This is the elbow shaft of a vacuum robot's arm, and it carries the fixed half of a backlash-free gear. Heights count from the gear's middle plane. It meshes with a gear of 115 teeth, module 0.4, 4 mm thick, 46 mm away. Bearings of 17 mm bore sit at -24.4 to -19.4, -13.1 to -8.1, -7.6 to -2.6 and 2.6 to 7.6. Shims on the shaft, 0.5 mm thick, fill the gaps at -8.1 to -7.6 and 7.6 to 8.1. The bearings' inner rings must slide, since a wave washer at the bottom preloads them with 50 N. An arm with a 17 mm bore, from 8.1 to 19.8, has to turn with the shaft. Screwed M4 caps close both ends, at -25.3 and 19.8; the upper one must clamp the arm. A loose gear half, 1.7 mm thick with a 20.1 mm bore, lies on top under a 0.5 mm washer. Four springs, 2.4 mm thick and 8 mm long as fitted (10.2 mm free), spread the halves at 17 mm radius. A crash loads one bearing with 1360 N and the gear with 10 N·m. 300 a year.

Shaft and gear are one piece, so no joint between them can slip. It is turned from 420 stainless, hobbed, hardened and ground.

- **Gear.** It has 115 teeth, for 1:1 on 46 mm. The fixed half runs from -2 to 0.25 and leaves the rest to the loose half, which turns on a 20 mm hub with 0.15 mm of end play.
- **Spring pockets.** Four, 1.25 mm deep, take half of each spring. A 2 mm hole takes a pin that holds the halves wound up until they mesh.
- **Journals.** They are ground 0.008 mm under 17 mm, so the rings slide.
- **Shoulders.** The upper one meets its bearing through the washer. The lower one stands 0.3 mm off, so the washer's preload gets through.
- **Ends.** Both have M4 threads, 8 mm deep. The upper end stops at 19.5, 0.3 mm short of the cap, which therefore clamps the arm. A keyseat, 5 by 10 mm, drives it.
- **Strength.** 1360 N × 8.9 mm gives the shaft about 31 MPa across the keyseat. The teeth are the weak spot: 10 N·m / 23 mm = 430 N on 2.25 mm of width is about 1 GPa at the root if one tooth takes it, hence the hardening.

The model, in build123d:

```python
"""Split gear shaft, with z = 0 in the gear's middle plane.

The heights LOWER_END, LINK_END, LINK_BOSS_TOP, UPPER_TOP, STACK_END, STACK_TOP and GEAR_Z count from a plane 30 mm lower.
"""

import math
from build123d import *

UP = (0, 0, 1)
DOWN = (0, 0, -1)
RIGHT = (1, 0, 0)
CENTRE = [(0, 0)]
PITCH = {2: 0.4, 2.5: 0.45, 3: 0.5, 4: 0.7, 5: 0.8, 6: 1, 12: 1}
RING_FIT = 0.008


def polar(radius, angle, centre=(0, 0)):
    return centre[0] + radius * math.cos(math.radians(angle)), centre[1] + radius * math.sin(math.radians(angle))


def seat(x, y, z, way=UP):
    """The mouth of a hole, or the seat of a screw's head; its z axis points out of the work."""
    return Plane(origin=(x, y, z), z_dir=way).location


LOWER_END = 3
LINK_END = 23.5
LINK_BOSS_TOP = 36.5
LINK_ROOM_D = 48
UPPER_TOP = 51.5
PIVOT_BEARING, PIVOT_FLANGE = (17, 26, 5), (28, 1.1)  # F6803, in the arms and the middle link
PIVOT_JOURNAL_D = PIVOT_BEARING[0] - RING_FIT
PIVOT_SHOULDER_D = 20
PIVOT_THREAD_L = 8
SHIM_T = 0.5
CAP_T = 1.7
STACK_END, STACK_TOP, SHAFT_SHORT = LOWER_END + CAP_T, UPPER_TOP - CAP_T, 0.3  # the caps' faces. A cap seats on a shaft's free end; the keyed end is short, so there it clamps the arm
GEAR_MODULE, GEAR_TEETH, GEAR_W, GEAR_BACKLASH = 0.4, 115, 4, 0.03
GEAR_SPLIT = 0.25
GEAR_SETTING_D = 2
SPRING_FREE = 10.2
SPRING_L = 8
SPRING_R = 17
SPRING_COUNT = 4
SPRING_ROOM = 2.5
GEAR_Z = (LINK_END + LINK_BOSS_TOP) / 2
GEAR_HUB = LINK_BOSS_TOP + PIVOT_FLANGE[1] - PIVOT_BEARING[2] - GEAR_Z  # from the gear's middle to the link's bearings
SPLIT_SHAFT_ENDS, GEAR_SHAFT_ENDS = (STACK_END - GEAR_Z, STACK_TOP - GEAR_Z - SHAFT_SHORT), (GEAR_Z - STACK_TOP, GEAR_Z - STACK_END - SHAFT_SHORT)  # free, keyed
ELBOW_KEY, ELBOW_KEY_Z = (5, 10, 3, 2.3), 13.7


def section(points):
    """Half a section through a round piece: (radius, height), and a chamfer as a third number."""
    corners = []
    for k, (r, z, *cut) in enumerate(points):
        here = Vector(r, z)
        corners += [here + (Vector(*points[n % len(points)][:2]) - here).normalized() * cut[0] for n in (k - 1, k + 1)] if cut else [here]
    with BuildSketch(Plane.XZ) as half:
        Polygon(*corners, align=None)
    return half.sketch


def turn(points, mode=Mode.ADD):
    revolve(section(points), Axis.Z, mode=mode)


def pad(sketch, z0, z1, mode=Mode.ADD):
    extrude(Pos(0, 0, z0) * sketch, z1 - z0, dir=UP, mode=mode)


def pocket(sketch, z0, z1):
    pad(sketch, z0, z1, Mode.SUBTRACT)


def rod(d, z0, z1, at=CENTRE, mode=Mode.ADD):
    with Locations(*[(x, y, (z0 + z1) / 2) for x, y in at]):
        Cylinder(d / 2, abs(z1 - z0), mode=mode)


def bore(d, z0, z1, at=CENTRE):
    rod(d, z0, z1, at, Mode.SUBTRACT)


def both(size, middle=0):
    return middle - size / 2, middle + size / 2


def rectangle(xs, ys, corner=0):
    with BuildSketch() as shape:
        with Locations((sum(xs) / 2, sum(ys) / 2)):
            Rectangle(abs(xs[1] - xs[0]), abs(ys[1] - ys[0]))
        if corner:
            fillet(shape.vertices(), corner)
    return shape.sketch


def slots(ends, width):
    with BuildSketch() as shape:
        for a, b in ends:
            SlotCenterPoint(((a[0] + b[0]) / 2, (a[1] + b[1]) / 2), b, width)
    return shape.sketch


def hole(steps, places, point=False):
    """A stepped hole at each place: (diameter, depth) pairs along its wall, from the mouth down."""
    d, depth = steps[-1]
    wall = [(0, 0), *[(d / 2, -depth) for d, depth in steps], (0, -depth - (d / 2 * math.tan(math.radians(20)) if point else 0))]
    cutter = revolve(section(wall), Axis.Z, mode=Mode.PRIVATE)
    with Locations(*places):
        add(cutter, mode=Mode.SUBTRACT)


def tapped(size, depth, places):
    """A blind thread, with its core drilled two pitches further."""
    core = size - PITCH[size]
    hole([(size, 0), (size, depth), (core, depth), (core, depth + 2 * PITCH[size])], places, True)


def key_place(d, key, z):
    """The floor of a keyseat on the +x side of a shaft."""
    return Plane(origin=(d / 2 - key[2], 0, z), x_dir=UP, z_dir=RIGHT).location


def key_outline(width, length):
    return slots([(((width - length) / 2, 0), ((length - width) / 2, 0))], width)


def keyseat(d, key, z, length=None):
    extrude(key_place(d, key, z) * key_outline(key[0], length or key[1]), key[0], dir=RIGHT, mode=Mode.SUBTRACT)


def gear_outline():
    pitch = GEAR_MODULE * GEAR_TEETH / 2
    base, tip, root = pitch * math.cos(math.radians(20)), pitch + GEAR_MODULE, pitch - 1.25 * GEAR_MODULE

    def involute(r):
        return math.degrees(math.tan(math.acos(base / r)) - math.acos(base / r))

    def half(r):
        return 90 / GEAR_TEETH - math.degrees(GEAR_BACKLASH / 2 / pitch) + involute(pitch) - involute(r)

    edges, step = [], 360 / GEAR_TEETH
    for k in range(GEAR_TEETH):
        rise, fall = ([polar(r, k * step + side * half(r)) for r in (root, pitch, tip)] for side in (-1, 1))
        edges += [Edge.make_three_point_arc(*rise), Edge.make_three_point_arc(rise[2], polar(tip, k * step), fall[2]), Edge.make_three_point_arc(*fall[::-1]),
                  Edge.make_three_point_arc(fall[0], polar(root, (k + 0.5) * step), polar(root, (k + 1) * step - half(root)))]
    return Face(Wire(edges))


GEAR_TIP_D = GEAR_MODULE * (GEAR_TEETH + 2)
SPRING_PLACES = [Rot(0, 0, 360 * (k + 0.5) / SPRING_COUNT) * Pos(0, -SPRING_R) for k in range(SPRING_COUNT)]


def gear_shaft_blank(ends=GEAR_SHAFT_ENDS, top=GEAR_W / 2, shoulder=GEAR_HUB):
    """Keyed end up. The hub meets the bearing on that side, and leaves the other free to follow the wave washer."""
    (free, keyed), r, hub = ends, PIVOT_JOURNAL_D / 2, PIVOT_SHOULDER_D / 2
    with BuildPart() as blank:
        turn([(0, keyed), (r, keyed, 0.3), (r, shoulder), (hub, shoulder), (hub, top), (GEAR_TIP_D / 2, top),
              (GEAR_TIP_D / 2, -GEAR_W / 2), (hub, -GEAR_W / 2), (hub, SHAFT_SHORT - GEAR_HUB), (r, SHAFT_SHORT - GEAR_HUB), (r, free, 0.3), (0, free)])
        tapped(4, PIVOT_THREAD_L, [seat(0, 0, keyed), seat(0, 0, free, DOWN)])
        keyseat(PIVOT_BEARING[0], ELBOW_KEY, ELBOW_KEY_Z)
    return blank.part


def gear_teeth(z0, z1):
    with BuildSketch(mode=Mode.PRIVATE) as gaps:
        Circle(LINK_ROOM_D / 2)
        add(gear_outline(), mode=Mode.SUBTRACT)
    pocket(gaps.sketch, z0, z1)


def spring_pockets(way, angle=0):
    """Each takes half a spring at its free length, and has a flat seat at one end: ahead (way 1) or behind (-1)."""
    end, relief = way * SPRING_L / 2, way * (SPRING_L / 2 - 0.8)
    with BuildSketch(mode=Mode.PRIVATE) as room:
        add(rectangle((end - way * (SPRING_FREE + 1), relief), both(SPRING_ROOM), 0.8))
        add(slots([((relief, -1.5), (relief, 1.5))], 1.6))
    with BuildSketch(mode=Mode.PRIVATE) as rooms:
        with Locations(*[Rot(0, 0, angle) * place for place in SPRING_PLACES]):
            add(room.sketch)
    return rooms.sketch


def split_gear_blank():
    with BuildPart() as blank:
        add(gear_shaft_blank(SPLIT_SHAFT_ENDS, GEAR_SPLIT, GEAR_HUB - SHIM_T))
        pocket(spring_pockets(1), GEAR_SPLIT - SPRING_ROOM / 2, GEAR_SPLIT)
        bore(GEAR_SETTING_D, -GEAR_W / 2, GEAR_SPLIT, [(SPRING_R, 0)])  # a pin through both halves holds them wound up until they mesh
    return blank.part


with BuildPart() as shaft:
    add(split_gear_blank())
    gear_teeth(-GEAR_W / 2, GEAR_SPLIT)

result = shaft.part
```
